The hub turns on a waste bin's axle, carries the tyre and houses the lock that keeps the wheel on. From the tyre's mid-plane, outward positive, the axle has a 21.5 mm journal from -23 to +15 mm, bevelled over its last 7 mm, and 22.2 mm bar inboard of it; the bin's yoke faces the hub at -63 mm and can grow 0.6 mm toward it. At -5 mm a 6 mm lock pin slides radially into the axle: its 9 mm collar stops at radius 19 and lifts 3.5 mm. An 8.5 mm spring follows, then a 10.8 mm plug, 15 mm long, seated at radius 40.5, with a 3.2 mm wide barb on its inboard side, 11 mm from the seat. A screwdriver must reach the collar from inboard. The tyre's relaxed bore is 109 mm across and 38 mm wide, between lips opening to 120 mm. Worst load is 620 N, outdoors. Make 200,000 a year.

HDPE runs on steel without grease or a bush, so the hub is one moulding and its bore is the bearing. The bore is blind, which keeps dirt out, and needs draft: it is 21.7 mm at the bottom and 22.4 mm at -19.5 mm, where it steps out to clear the bar. That costs up to 0.9 mm of play on the journal as far as the step, 1.3 mm on the last 3.5 mm of it and 1.4 mm at the inner mouth, acceptable at walking pace. The inner sleeve ends 1 mm from the yoke, leaving room for its growth.

The tyre sits on a 112 mm seat between 120 mm flanges, so it is stretched in place. A dished web and nine 2.2 mm spokes carry the rim; a solid disc would be heavy and slow to cool.

A radial housing, 14 mm across, holds the lock in a stepped pocket that opens at the tyre seat. One inboard window lets a screwdriver under the collar; a second catches the plug's barb.

CAD program (CadQuery, mm):

```python
"""Wheel hub."""

from math import radians, tan
import cadquery as cq

RIB_DRAFT = 0.55
BARB_PLAY = 0.5
AXLE_D, JOURNAL_L = 21.5, 38
AXLE_BAR, AXLE_L, AXLE_PLAY = 22.225, 430, 0.5  # 7/8 inch bar
YOKE_X = 137
TRACK = 400
SEAT_R, FLANGE_R, HUB_HALF, HUB_WALL = 56, 60, 22, 3
CAP_R, WEB_Z, DISH_H = 14, -3.5, 6
SPOKES, SPOKE_T, SPOKE_DIP = 9, 2.2, (43, 11)
HUB_PLAY, END_FLOAT = 0.2, 1  # the bore's play at its bottom, which the draft raises to 0.9 at the step; room for the tub to grow in the sun
LOCK_Z = -5
LOCK_SEAT = 19
LOCK_D, COLLAR_D, COLLAR_H, LOCK_PLAY = 6, 9, 2.5, 0.4
HOUSING_D, RELEASE_AT, RELEASE_W, RELEASE_L = 14, 16, 4, 10
SPRING_L = 19
PLUG_D = 11
TONGUE_W = 4
CATCH_Z = 11
CATCH_L = 3.5
SPRING_SEAT = LOCK_SEAT + COLLAR_H
PLUG_SEAT = SPRING_SEAT + SPRING_L


def slope(angle):
    return tan(radians(angle))


def rib(outline, root, root_z):
    """An upright plate, root thick at height root_z and drafted from there both ways."""
    reach = root / 2 / slope(RIB_DRAFT)
    wedge = (
        cq.Workplane("YZ")
        .polyline([(root / 2, root_z), (0, root_z + reach), (-root / 2, root_z), (0, root_z - reach)])
        .close()
        .extrude(300, both=True)
    )
    return cq.Workplane("XZ").polyline(outline).close().extrude(root, both=True).intersect(wedge)


def lock_pocket():
    """The stepped radial bore for lock pin, spring and plug."""
    points = [(0, LOCK_Z)]
    for start, end, d, draft in ((0, LOCK_SEAT, LOCK_D + LOCK_PLAY, 0), (LOCK_SEAT, PLUG_SEAT, COLLAR_D + LOCK_PLAY, RIB_DRAFT), (PLUG_SEAT, FLANGE_R, PLUG_D, RIB_DRAFT)):
        points += [(start, LOCK_Z + d / 2), (end, LOCK_Z + d / 2 + (end - start) * slope(draft))]
    points.append((FLANGE_R, LOCK_Z))
    return cq.Workplane("XZ").polyline(points).close().revolve(360, (0, LOCK_Z, 0), (1, LOCK_Z, 0))


def window(x, length, width):
    """An opening from the lock's axis down, widening with the draft."""
    depth = HUB_HALF + 8
    growth = 2 * depth * slope(RIB_DRAFT)
    return (
        cq.Workplane("XY", origin=(x, 0, LOCK_Z))
        .rect(length, width)
        .workplane(offset=-depth)
        .rect(length + growth, width + growth)
        .loft()
    )


mouth, bottom = YOKE_X + END_FLOAT - TRACK / 2, (AXLE_L - TRACK) / 2 + 3.5
bore, bar, step = (AXLE_D + HUB_PLAY) / 2, (AXLE_BAR + AXLE_PLAY) / 2, bottom - JOURNAL_L
rim, under, dish = SEAT_R - HUB_WALL, WEB_Z - HUB_WALL, SPOKE_DIP[0]

section = cq.Sketch().polygon([
    (0, HUB_HALF), (0, bottom), (bore, bottom), (bore + JOURNAL_L * slope(RIB_DRAFT), step), (bar, step - 0.3), (bar + 0.45, mouth), (CAP_R, mouth), (CAP_R + 0.6, under),
    (dish + 1, under), (rim - 0.3, under + DISH_H), (rim, -HUB_HALF), (FLANGE_R, -HUB_HALF), (FLANGE_R - 0.1, 2 - HUB_HALF), (SEAT_R, HUB_WALL - HUB_HALF),
    (SEAT_R, HUB_HALF - HUB_WALL), (FLANGE_R - 0.1, HUB_HALF - 2), (FLANGE_R, HUB_HALF), (rim + 0.5, HUB_HALF), (rim, WEB_Z + DISH_H + 1.5), (dish, WEB_Z), (CAP_R + 0.3, WEB_Z), (CAP_R, HUB_HALF),
    (0, HUB_HALF),
])
for corner, radius in (((dish, WEB_Z), 9), ((dish + 1, under), 12), ((rim, WEB_Z + DISH_H + 1.5), 6), ((rim - 0.3, under + DISH_H), 1), ((CAP_R, HUB_HALF), 1)):
    section = section.reset().vertices(cq.selectors.NearestToPointSelector((*corner, 0))).fillet(radius)
section.reset()

hub = cq.Workplane("XZ").placeSketch(section).revolve(360, (0, 0, 0), (0, 1, 0))

spoke = rib([(CAP_R - 1, HUB_HALF - 1.5), (CAP_R - 1, -HUB_HALF - 8), (rim + 1, 4 - HUB_HALF), (rim + 1, HUB_HALF - 1), SPOKE_DIP], SPOKE_T, WEB_Z)
for i in range(SPOKES):
    hub = hub.union(spoke.rotate((0, 0, 0), (0, 0, 1), i * 360 / SPOKES))

# Housing of the lock pin
housing = cq.Workplane("YZ", origin=(CAP_R - 2, 0, LOCK_Z)).circle(HOUSING_D / 2).extrude(rim - CAP_R + 3)
hub = hub.union(housing)
hub = hub.union(rib([(dish - 3, LOCK_Z), (rim + 1, LOCK_Z), (rim + 1, under + DISH_H + 2)], HOUSING_D + 0.2, WEB_Z + DISH_H))
hub = hub.cut(lock_pocket())

# Through one window a screwdriver gets under the collar and draws the pin back; the other takes the plug's barb
hub = hub.cut(window(RELEASE_AT + RELEASE_L / 2, RELEASE_L, RELEASE_W))
hub = hub.cut(window(PLUG_SEAT + CATCH_Z + BARB_PLAY - CATCH_L / 2, CATCH_L, TONGUE_W + 1))

result = hub
```
